The robot's hollow iron base is closed from below by a thin sheet cover, and dust and splashes must stay out to IP54. Please design the seal between them.

The base has a flat machined ring as its seat, 436 mm inside and 472 outside. Twelve M5 threads lie on a 454 mm circle, evenly spaced. The cover is a 470 mm disc of 1.5 mm steel, which will bow between screws if it is pressed hard. Fitters will tighten the screws until the gap is 2 mm.

Nothing moves and there is no pressure; some grease may drip on it. It gets undone rarely, perhaps once in the robot's life. 300 a year.

The screws stand 119 mm apart and the cover is only 1.5 mm thick, so a firm rubber would bow it and leak midway. Closed-cell foam seals at a light squeeze and doesn't soak up water. It must be neoprene, which stands some grease; the common EPDM foam would swell. I take 3 mm thickness, which the 2 mm gap presses by a third.

The ring is 470 mm outside, flush with the cover, and 438 inside. It stays 1 mm back from the base's opening, so no edge hangs into it. That makes it 16 mm wide. Twelve holes of 5.5 mm on the 454 mm circle leave 5 mm of foam on each side of a screw, which keeps the seal unbroken round every hole.

It is cut from sheet in one piece with a plotter's knife, not a laser, which would drive toxic hydrogen chloride out of neoprene. At 300 a year that needs no cutting die, and a ring without joints has no place to leak. The screws hold it in position, so it needs no adhesive.

The part in CadQuery (millimetres):

```python
"""Bottom gasket."""

import cadquery as cq

CLEAR = {3: 3.4, 4: 4.5, 5: 5.5, 6: 6.6, 8: 9, 10: 11, 12: 13.5, 16: 17.5}  # ISO 273
FOAM_T = 3

BOTTOM_R = 235
thread = 5
t = FOAM_T

result = (
    cq.Workplane("XY")
    .circle(BOTTOM_R)
    .circle(BOTTOM_R - 16)
    .polarArray(227, 15, 360, 12)
    .circle(CLEAR[thread] / 2)
    .extrude(t)
)
```
